A spindle motor's rotor is balanced before assembly, but its encoder gear goes on later and disturbs that. A last correction to G1 at 12,000 rpm must be possible at the shaft's tail, by adding small weights.

- The gear's rear face is the datum. The gear is 65 mm across and must be clamped forward against its shoulder.
- The shaft's tail, 30.03 mm in diameter, stands 2 mm out of the gear.
- The tail has an M8 thread, 18 mm deep. A screw M8 x 20 with a washer holds the part; head and washer are 9.6 mm high.
- A fixed cover closes the space 19.6 mm behind the datum.
- The weights must not fly off, and the fitter must be able to change them.
- The motor works makes 3,000 motors a year, with one of these in each.

The weights are short M4 screws, set in any of eight threads on a 44 mm circle. A fitter can add, swap or remove them with a key. Each gram there corrects 22 g mm. At top speed it pulls outward with 0.001 x 0.022 x 1,257² = 35 N, which presses the screw against the side of its thread and doesn't draw it out. Vibration could still turn it out, so each screw, once its place is settled, is set with a thread lock of the removable grade, which a key can still break.

The same part clamps the gear. A recess of 30.1 mm fits over the shaft's tail with 0.07 mm of play, which centres the ring. The recess is 3 mm deep over a tail of 2 mm, so the ring bears on the gear and not on the shaft's end.

The ring is turned from C45, 56 mm across and 7 mm thick. That leaves 4 mm of metal under the screw's washer and 4 mm outside the trim threads. With the screw's head on it, it ends 3 mm short of the cover.

The model, in CadQuery:

```python
"""Balance ring."""

import cadquery as cq

GEAR_BORE = 30
BALANCE_D, BALANCE_L, BALANCE_RECESS, BALANCE_PCD, BALANCE_HOLES = 56, 7, 3, 44, 8

recess = cq.Workplane("XY").circle((GEAR_BORE + 0.1) / 2).extrude(BALANCE_RECESS)

result = (
    cq.Workplane("XY")
    .circle(BALANCE_D / 2)
    .circle(9 / 2)
    .extrude(BALANCE_L)
    .cut(recess)
    .faces(">Z")
    .workplane(origin=(0, 0, 0))
    .polarArray(BALANCE_PCD / 2, 0, 360, BALANCE_HOLES)  # for trim screws
    .hole(4)
)
```
